- What it does: ties the two long top rails of a robot's fender together at mid-length and backs up the thin fender sheet there.
- The rails are 12 mm square steel tubes, parallel, with 144 mm between their facing sides.
- The 1.5 mm steel fender sheet lies on top of the rails.
- Room below: the track runs under the fender, so nothing may hang more than a few millimetres below the rails.
- Load: two people lift the loaded robot by its fenders, so up to 400 N may come on the middle of this piece.
- Outdoors, wet, coated together with the frame.
- Quantity: 60 a year.

This is a short beam between two tubes, so the simplest answer is a length of square tube: S235, 12 × 12 × 1.5 mm, sawn square at both ends to 144 mm and welded between the rails. At 12 mm it is as deep as they are, so it touches the sheet above and hangs no lower than the rails.

Taken as simply supported, 400 N in the middle gives 400 × 144 / 4 = 14.4 N m. The tube's section modulus is about 180 mm³, so the stress is 80 MPa, a third of the steel's yield. A solid bar would be stronger, but more than twice as heavy, for strength that nothing here uses.

Square cuts need no fitting: the ends butt against the rails' flat sides.

The model, in build123d:

```python
"""Fender bearer."""

import math
from build123d import *

WIDTH = 660
HULL_W = 324
TUBE = 12
TUBE_WALL = 1.5
TUBE_R = 2
FENDER_W = (WIDTH - HULL_W) / 2
CUT = Mode.SUBTRACT


def sawn(length, start=0, end=0, w=TUBE, h=TUBE, hollow=True):
    """A length of tube or bar along x, its ends mitred by these angles."""
    first, last = (w * math.tan(math.radians(a)) for a in (start, end))
    with BuildPart() as piece:
        with BuildSketch(Plane.YZ):
            if hollow:
                RectangleRounded(w, h, TUBE_R)
                RectangleRounded(w - 2 * TUBE_WALL, h - 2 * TUBE_WALL, TUBE_R - TUBE_WALL, mode=CUT)
            else:
                Rectangle(w, h)
        extrude(amount=length / 2 + w, both=True)
        with BuildSketch():
            Polygon((-length / 2 - first, -w), (length / 2 - last, -w), (length / 2 + last, w), (-length / 2 + first, w), align=None)
        extrude(amount=h, both=True, mode=Mode.INTERSECT)
    return piece.part


FENDER_BEARER = (FENDER_W - 2 * TUBE, 0, 0)

result = sawn(*FENDER_BEARER)
```
